- Job: tie the two beams of a robot track's bed together and stand them on their foot plates. Two ribs share each pair of feet.
- Datum: bed's centre line and floor. Everything is symmetrical.
- Beams: undersides at 60 high, from 150 to 250 out, corners rounded to 12; their outer faces are free up to a rail seat at 170.
- Foot plates: top at 20, from 176 to 316 out.
- Between the beams lies a cable chain's tray, 176 wide, underside at 40, held by M5 screws at 72 out.
- Small cables run along the bed at 122 out, 48 high, in grommets for 25 mm holes.
- A lashing hook must find a hold at each outer side.
- Load from either beam: 15 kN down or 10 kN up.
- Uneven concrete below. Welded and painted.
- 840 a year.

One flat plate can do all of this, so rib and both gussets are a single laser-cut piece of 12 mm S235. The laser sets the beams' spacing, and the welder needs no loose gussets.

The beams sit in steps at 60 and are held at 150 by upstands that reach 89. Outside, the gussets climb to 170, just under the rail seat, and stop the beams from rolling. Under a beam, whose rounded corners leave 76 mm flat, 15 kN on 76 x 12 mm is 16 MPa.

Each beam's step is 102 wide, because a rolled tube of 100 may be 0.8 over and would not go into a step of exactly 100. So each gusset's inner edge stands at 252, which leaves 1.2 beside the widest tube. The upstands still set the spacing, and the weld closes the gap.

The middle dips to 40 for the tray, over a width of 184. The underside there is 6 above the floor, which leaves 34 mm of plate under the tray and still clears small bumps. The tray's M5 threads are tapped 10 deep into the dip's edge.

Holes of 25 take the grommets, and a 24 mm eye in each gusset takes the lashing hook. Both come with the outline at no extra step.

The model, in CadQuery:

```python
"""Cross rib. x runs across the bed from its centre line, y is the height over the floor, and z runs through the plate's thickness."""

import cadquery as cq

PITCH = {2.5: 0.45, 3: 0.5, 4: 0.7, 5: 0.8, 6: 1, 8: 1.25, 10: 1.5, 12: 1.75, 16: 2}
BEAM_W = 100
BEAM_OUT, BEAM_LOW = 250, 60
BEAM_IN = BEAM_OUT - BEAM_W
BEAM_ROOM = 2  # between beam and gusset, for a tube rolled over its size; the weld closes it
FOOT_T = 20
FOOT_OUT = 316
RIB_T, GUSSET_OUT, GUSSET_TOP = 12, 276, 170
EYE_D, EYE_X, EYE_Z = 24, 283, 50  # lashing eye in each gusset
RIB_TOP, WAY_D, WAY_X, WAY_Z = 89, 25, 122, 48  # the ribs between the beams, and their cable holes
RIB_LOW, DIP_X, TRAY_LOW = 6, 92, 40  # they dip in the middle, so that the chain has room for its radius
TRAY_SCREW_X = 72


def tapped(places, d, depth):
    """A blind thread at each current place, drilled three pitches deeper."""
    return places.cboreHole(round(d - PITCH[d], 1), d, depth, depth + 3 * PITCH[d])


half = [(BEAM_IN + 5, RIB_LOW), (BEAM_IN + 20, FOOT_T), (FOOT_OUT, FOOT_T), (FOOT_OUT, FOOT_T + 4), (GUSSET_OUT, GUSSET_TOP), (BEAM_OUT + BEAM_ROOM, GUSSET_TOP), (BEAM_OUT + BEAM_ROOM, BEAM_LOW),
        (BEAM_IN, BEAM_LOW), (BEAM_IN, RIB_TOP), (DIP_X + 10, RIB_TOP), (DIP_X, TRAY_LOW)]
rib = (
    cq.Workplane("XY")
    .polyline([*half, *[(-x, z) for x, z in reversed(half)]])
    .close()
    .pushPoints([(-EYE_X, EYE_Z), (EYE_X, EYE_Z)])
    .circle(EYE_D / 2)
    .pushPoints([(-WAY_X, WAY_Z), (WAY_X, WAY_Z)])
    .circle(WAY_D / 2)
    .extrude(RIB_T)
)
tray_screws = (
    rib.copyWorkplane(cq.Workplane("ZX", origin=(0, TRAY_LOW, RIB_T / 2)))
    .pushPoints([(0, -TRAY_SCREW_X), (0, TRAY_SCREW_X)])
)
rib = tapped(tray_screws, 5, 10)

result = rib
```
